Where the quadcopter's nose cover meets its canopy, two thin shells butt with a small gap. We need a piece behind the joint that holds both flush; two per aircraft, 40 a year.

Datum: the edge where the two outer faces would meet. From it the roof face climbs rearward at 21.8° and the nose face drops forward at 53.5° to the level. The edge is rounded to 14 mm outside. Both shells are 1.5 mm thick. The seam runs across the nose face, 7.5 mm down it from the edge.

One 2.9 × 9.5 mm tapping screw comes through each shell, square to its face: 8.6 mm up the roof from the edge, and 16.2 mm down the nose. The nose comes off for service, the canopy's screw stays. Loads are only wind and handling.

The seam lies close to a bend, so a flat strip would not touch both shells. The clip therefore follows the inside of the skin round the corner, from about 27 mm down the nose to 18 mm up the roof. That takes in both screws and bridges the gap with solid material.

It is 8 mm thick because the screws reach 9.5 − 1.5 = 8 mm past the shell, and I want thread over all of that. The pilot holes are 2.3 mm, each square to its own face. A width of 12 mm leaves nearly 5 mm beside each hole.

Sintered PA12 takes tapping screws well and needs no tool for 40 pieces. The clip is out of sight, so it stays unpainted.

The model, in CadQuery:

```python
"""Seam clip, drawn in the aircraft's coordinates: z is up and the nose points to -y.

The brief's datum edge runs along x at y = -168, z = 386 (BROW).
"""

import cadquery as cq

PILOT = 2.3  # for 2.9 tapping screws in nylon
BELLY_Z, TAIL_Y = 274, 190
CHIN, NOSE_TIP, BROW, CREST, RIDGE, TAIL_TOP = (-196, BELLY_Z), (-205, 336), (-168, 386), (-108, 410), (85, 403), (TAIL_Y, 384)  # side view, (y, z)
BLEND = 14
WALL = 1.5
CLIP_W = 12
CLIP_T = 8


def slab(xs, ys, zs):
    size = [abs(b - a) for a, b in (xs, ys, zs)]
    return cq.Workplane("XY").box(*size).translate((sum(xs) / 2, sum(ys) / 2, sum(zs) / 2))


def on_skin(a, b, y=None, z=None, x=0):
    """A plane on the facet from a to b of the side view, with its normal pointing out of the body."""
    share = (y - a[0]) / (b[0] - a[0]) if z is None else (z - a[1]) / (b[1] - a[1])
    at = (x, a[0] + share * (b[0] - a[0]), a[1] + share * (b[1] - a[1]))
    return cq.Plane(origin=at, xDir=(1, 0, 0), normal=(0, a[1] - b[1], b[0] - a[0]))


BROW_SCREW, SEAM_SCREW = on_skin(BROW, CREST, y=-160), on_skin(NOSE_TIP, BROW, z=373)


def skin(depth, width):
    """A strip of the form that lies depth inside the body's side view, width wide about x = 0."""
    return (
        cq.Workplane("YZ")
        .polyline([CHIN, (TAIL_Y, BELLY_Z), TAIL_TOP, RIDGE, CREST, BROW, NOSE_TIP])
        .close()
        .offset2D(-BLEND, "intersection")
        .offset2D(BLEND - depth, "arc")
        .extrude(width / 2, both=True)
    )


def screw_hole(place, d, depth):
    return cq.Workplane(place).workplane(offset=1).circle(d / 2).extrude(-(depth + 1))


clip = (
    skin(WALL, CLIP_W + 2)
    .intersect(slab((-CLIP_W / 2, CLIP_W / 2), (-200, -151), (364, 400)))
    .cut(skin(WALL + CLIP_T, CLIP_W + 2))
)
for place in (BROW_SCREW, SEAM_SCREW):
    clip = clip.cut(screw_hole(place, PILOT, 10.5))

result = clip
```
